One part at a quadcopter's tail is to hold two video antennas, the radio receiver and the battery leads.

Datum: midway between the two rear standoffs, on the roof plate's underside; x left, y aft, z up. The standoffs are 5 mm round, knurled, at (±12.8, 0). The 2 mm roof, with screw heads on top, ends at y = 3.8; two fingers at x = ±7.5 reach y = 8.

The antennas are 58 mm long and crash-prone; screwed on, their tips stand 61 mm from the mount's face. They screw on to sockets with a 6.35 mm thread and an 8 mm hexagon 1.8 mm high, which must not turn. Point them up and aft, well apart, with nothing above z = 64. The receiver, 18 x 11 x 3.3 mm, goes under the roof ahead of the standoffs. Two 4.2 mm battery leads pass below it and rise at the tail between the standoffs; a 2.5 mm cable tie must anchor them here. 3,000 a year.

Antennas that hit the ground need a mount that yields, so this is moulded TPU. Sleeves 5.5 mm high, bored 4.92 mm, grip the standoffs under the roof, and no screws are needed.

A hood rises behind the roof as an arch. Its legs stand 2.2 mm clear of the roof's edge, and its opening leaves room for the two fingers and the leads. An upright antenna on it would pass the height limit. So the hood points aft and up at 42.5 degrees, and each antenna splays out by another 14.5 degrees. The tips end near z = 53. Behind each 2.5 mm face a channel 7.92 mm wide holds the socket's hexagon. The 6.5 mm holes lie askew to the mould's opening, so they are drilled afterwards.

Ahead of the sleeves a tray 4.5 mm deep takes the receiver, which snaps in from below over two 0.7 mm hooks. A groove and two slots take the tie.

CAD program (CadQuery, mm):

```python
"""Antenna mount. The brief's datum lies at (0, 87, 36) here; the axes run the same way."""

import math
import cadquery as cq

BOTTOM_T = 2.5
ARM_T = 5.5
MIDDLE_T = 3
POST_D = 5
POST_SHORT = 20
BOTTOM_Z = 5
ARM_Z = BOTTOM_Z + BOTTOM_T
MIDDLE_Z = ARM_Z + ARM_T
DECK_Z = MIDDLE_Z + MIDDLE_T
TOP_Z = DECK_Z + POST_SHORT
TAIL_POST = (12.8, 87)
SLEEVE_R, SOFT_GRIP = 4.4, 0.08  # the standoffs' knurl adds about 0.2 to the grip
BARB = 0.7
SOFT_PLAY = 0.2
HOOD_APEX, HOOD_PITCH, HOOD_SPLAY, HOOD_H, HOOD_T = (0, 102, 45.2), 42.5, 14.5, 11, 2.5
HOOD_HALF, HOOD_LEG, HOOD_FOOT = 14.8, 3.2, 93
SHUT_LEAN = 5  # of faces along which the mould's halves shut on each other
SMA_X = 6.7
SMA_HOLE = 6.5
SMA_FLATS = 8
SMA_HEX_H = 1.8
TRAY_FROM, TRAY_TO, TRAY_H, TRAY_SLEEVE = 55, 75.5, 4.5, 5.5
TIE_Y = 60
TIE_HALF = 7.5
TIE_W = 2.5
TIE_T = 1
RECEIVER, RECEIVER_Y, HOOK_L, HOOK_WINDOW = (18, 11, 3.3), 68, 4, 4.6
TIE_Z = TOP_Z - TIE_T - SOFT_PLAY


def outline(points):
    """A flat shape from its corners (x, y) or (x, y, radius)."""
    if sum(a[0] * b[1] - a[1] * b[0] for a, b in zip(points, points[1:] + points[:1])) < 0:
        points = points[::-1]
    shape = cq.Sketch().polygon([p[:2] for p in points + points[:1]])
    for x, y, *radius in points:
        if radius:
            shape = shape.reset().vertices(cq.selectors.NearestToPointSelector((x, y, 0))).fillet(radius[0])
    return shape.reset()


def both_sides(half):
    """The corners of a shape that is symmetric about x = 0, from those of its +x half."""
    return half + [(-p[0], *p[1:]) for p in half[::-1] if p[0]]


def pair(x, y):
    return [(x, y), (-x, y)]


UP = (True, True, False)
HOOD = cq.Plane(HOOD_APEX, (1, 0, 0), (0, -math.sin(math.radians(HOOD_PITCH)), math.cos(math.radians(HOOD_PITCH))))


def antenna_place(side):
    """z runs along the antenna from the outer face of its mount; y is level, so that two of the socket's flats stand upright."""
    face = HOOD.rotated((0, 0, -side * HOOD_SPLAY))
    axis = face.yDir
    return cq.Plane(face.toWorldCoords((side * SMA_X, 0, 0)), axis.cross(cq.Vector(0, 0, 1)).cross(axis), axis)


def before_hood(z):
    """The room in front of the hood, from that height up. The hood's front leans back from its foot."""
    lean, top = math.tan(math.radians(SHUT_LEAN)), TOP_Z + 20
    return (
        cq.Workplane("YZ")
        .polyline([(TRAY_FROM, z), (HOOD_FOOT + (z - TOP_Z) * lean, z), (HOOD_FOOT + (top - TOP_Z) * lean, top), (TRAY_FROM, top)])
        .close()
        .extrude(20, both=True)
    )


def antenna_mount_blank():
    fall, inner = math.tan(math.radians(HOOD_SPLAY)), (HOOD_T + SMA_HEX_H) / math.cos(math.radians(HOOD_SPLAY))
    leg = HOOD_HALF - HOOD_LEG
    x, y = TAIL_POST
    arch = [(0, 0, 5), (12.8, -12.8 * fall, 2.5), (HOOD_HALF, -6.5, 5), (HOOD_HALF, -21), (leg, -21), (leg, -inner - leg * fall), (0, -inner)]
    mount = cq.Workplane(HOOD).placeSketch(outline(both_sides(arch))).extrude(HOOD_H / 2, both=True)
    for side in (1, -1):  # channels that keep the sockets' hexagons from turning
        mount = mount.cut(
            cq.Workplane(antenna_place(side))
            .workplane(offset=-HOOD_T)
            .rect(2 * HOOD_H, SMA_FLATS - SOFT_GRIP)
            .extrude(-(SMA_HEX_H + 0.5))
        )
    mount = mount.cut(cq.Workplane("XY", origin=(0, HOOD_FOOT, TOP_Z - TRAY_SLEEVE)).rect(50, 50).extrude(-20))
    mount = mount.cut(before_hood(TOP_Z))  # clear of the top plate and its screws

    tray = outline(both_sides([(13.5, TRAY_FROM, 1.5), (13.5, y), (9.5, y), (8, TRAY_TO, 2)]))
    top = cq.Workplane("XY", origin=(0, 0, TOP_Z))
    mount = mount.union(top.placeSketch(tray).extrude(-TRAY_H))
    sleeves = cq.Workplane("XY", origin=(0, 0, TOP_Z)).pushPoints(pair(x, y))
    mount = mount.union(sleeves.circle(SLEEVE_R).extrude(-TRAY_SLEEVE))
    bores = cq.Workplane("XY", origin=(0, 0, TOP_Z)).pushPoints(pair(x, y))
    mount = mount.cut(bores.circle((POST_D - SOFT_GRIP) / 2).extrude(2 * TRAY_SLEEVE, both=True))

    wall, sole = (RECEIVER[0] + SOFT_PLAY) / 2, TOP_Z - TRAY_H
    mount = mount.cut(
        cq.Workplane("XY", origin=(0, RECEIVER_Y, sole))
        .box(RECEIVER[0] + SOFT_PLAY, RECEIVER[1] + SOFT_PLAY, RECEIVER[2], centered=UP)
    )
    for side in (1, -1):  # two hooks under the receiver, moulded through windows in the tray's top
        hook = [(wall - BARB, sole), (wall - BARB, sole - 0.5), (wall, sole - 1.4), (wall + 1.6, sole - 1.4), (wall + 1.6, sole)]
        mount = mount.union(
            cq.Workplane("XZ", origin=(0, RECEIVER_Y, 0))
            .polyline([(side * px, pz) for px, pz in hook])
            .close()
            .extrude(HOOK_L / 2, both=True)
        )
        mount = mount.cut(
            cq.Workplane("XY", origin=(side * (wall - BARB), RECEIVER_Y, sole))
            .box(2 * BARB, HOOK_WINDOW, TRAY_H, centered=UP)
        )

    # groove and two slots for the battery leads' tie
    mount = mount.cut(cq.Workplane("XY", origin=(0, TIE_Y, TIE_Z)).box(2 * TIE_HALF, TIE_W + 0.5, TRAY_H, centered=UP))
    return mount.cut(
        cq.Workplane("XY", origin=(0, TIE_Y, TIE_Z))
        .pushPoints(pair(TIE_HALF + TIE_T, 0))
        .box(2 * TIE_T, TIE_W + 0.5, 2 * TRAY_H)
    )


mount = antenna_mount_blank()
for side in (1, -1):
    mount = mount.cut(cq.Workplane(antenna_place(side)).circle(SMA_HOLE / 2).extrude(HOOD_T + 0.1, both=True))

result = mount
```
